- Closes a gear case from below, keeps 0.4 kg of grease in, and is the lowest part of a load moving skate's frame.
- Heights are from the floor, lengths from the middle of the case:
  - Three gears of 96 mm tip diameter, centred 67.5 mm high at −90, 0 and 90 mm.
  - End walls 12 mm thick, with outer faces at ±210 mm and lower edges 26 mm high.
  - On one side a 12 mm web, whose lower edge can be cut to follow the pan. Turning wheels begin 59.5 mm from that web's far face.
  - On the wheels' side a 2 mm sheet shield, welded upright on the pan's upper face, 56 to 58 mm from the web's far face. It shuts the case on that side and comes off with the pan.
- Clearance: at least 12 mm under the pan, unloaded.
- It scrapes over sills and floor joints in either direction, among swarf and dust.
- It comes off whenever a roller is changed.
- 600 a year.

The gears' tips reach down to 19.5 mm above the floor, so the pan has little height to work in. Its upper face lies at 18 mm, 1.5 mm below the teeth, and its underside at 15 mm.

It is a strip of 3 mm DC01, 58 mm wide and 420 mm long, cut by laser. Four shallow bends raise both ends by 8 mm over 60 mm, about 7.6 degrees. This brings the strip up to the end walls' lower edges. It also makes the pan a skid that rides up a sill of up to 19 mm instead of catching on it, whichever way the skate drives. The web's lower edge must follow the pan 0.5 mm above it, to bear the skate's weight on a sill. Without web and shield, the strip would bend 1.5 mm up into the teeth under less than 130 N at its middle.

Four M6 screws go up into the end walls. They sit in the raised ends, so their button heads, 3.3 mm high, stay above the skid's lowest face. The heads hang to 19.7 mm above the floor, and a higher sill strikes them. The cut edges are brushed to a 0.3 mm chamfer, because fitters handle the pan. DC01 folds cleanly, and a dented pan is cheap to replace.

The model, in build123d:

```python
"""Gear pan. X is measured from the skate's middle, with the web's far face at 116; y from the middle of the case, z from the floor."""

from math import atan2, cos, hypot, pi, sin, tan
from build123d import *

FRAME_L = 420
PLATE_T = 12
WEB_T, WEB_X = 12, 116
KEEL_Z = 26
WEB_FACE = WEB_X + WEB_T
SHEET, BEND_R = 2, 2
EDGE_BREAK = 0.3  # brushed on every cut edge that a hand meets
COVER_SCREW_Y = FRAME_L / 2 - PLATE_T / 2
CUP_W = 12
LEG_L = 34
PAN_T = 3
PAN_Z = 18
PAN_FLAT = 120
PAN_RAMP_END = 180
PAN_SCREW_X = (135, 162)
CASE_X = WEB_FACE + LEG_L + CUP_W
PAN_KINK = PAN_T / 2 * tan(atan2(KEEL_Z - PAN_Z, PAN_RAMP_END - PAN_FLAT) / 2)
PAN_RIGHT = [(PAN_FLAT + PAN_KINK, PAN_Z - PAN_T / 2), (PAN_RAMP_END + PAN_KINK, KEEL_Z - PAN_T / 2), (FRAME_L / 2, KEEL_Z - PAN_T / 2)]
PAN_LINE = [(-y, z) for y, z in reversed(PAN_RIGHT)] + PAN_RIGHT
PAN_SCREWS = [(x, s * COVER_SCREW_Y) for s in (1, -1) for x in PAN_SCREW_X]


def outline(points, plane=Plane.XY):
    """A face through these corners; a third number rounds that corner."""
    face = Face(Wire.make_polygon([p[:2] for p in points]))
    for x, y, r in (p for p in points if len(p) == 3):
        face = face.fillet_2d(r, [min(face.vertices(), key=lambda v: hypot(v.X - x, v.Y - y))])
    return plane * face


def folded(line, plane, sheet=SHEET, bend_r=BEND_R):
    """The section of sheet that is bent at the corners of its middle line."""
    ways = [atan2(b[1] - a[1], b[0] - a[0]) for a, b in zip(line, line[1:])]
    faces = {1: [], -1: []}
    for (x, y), before, after in zip(line, ways[:1] + ways, ways + ways[-1:]):
        bend = (after - before + pi) % (2 * pi) - pi
        for side, points in faces.items():
            reach, way = side * sheet / 2 / cos(bend / 2), before + bend / 2
            radius = [bend_r if side * bend > 0 else bend_r + sheet] if bend else []
            points.append((x - reach * sin(way), y + reach * cos(way), *radius))
    return outline(faces[1] + faces[-1][::-1], plane)


def cut_rim(part, sheet=SHEET):
    """The square edges between the two faces of a folded sheet and its cut rim, without those of its round holes."""
    normals = {}
    for face in part.faces():
        for edge in face.edges():
            normals.setdefault(edge, []).append(face.normal_at(edge @ 0.5))
    across = lambda edge: edge.geom_type == GeomType.LINE and abs(edge.length - sheet) < 0.001
    return [edge for edge, (a, *b) in normals.items() if b and a.get_angle(b[0]) > 45 and not edge.is_closed and not across(edge)]


brushed = True

with BuildPart() as pan:
    extrude(folded(PAN_LINE, Plane.YZ.offset(WEB_X), PAN_T, PAN_T), CASE_X - WEB_X, dir=(1, 0, 0))
    with Locations(*[(x, y, KEEL_Z) for x, y in PAN_SCREWS]):
        Hole(6.6 / 2)
    if brushed:
        chamfer(cut_rim(pan.part, PAN_T), EDGE_BREAK)

result = pan.part
```
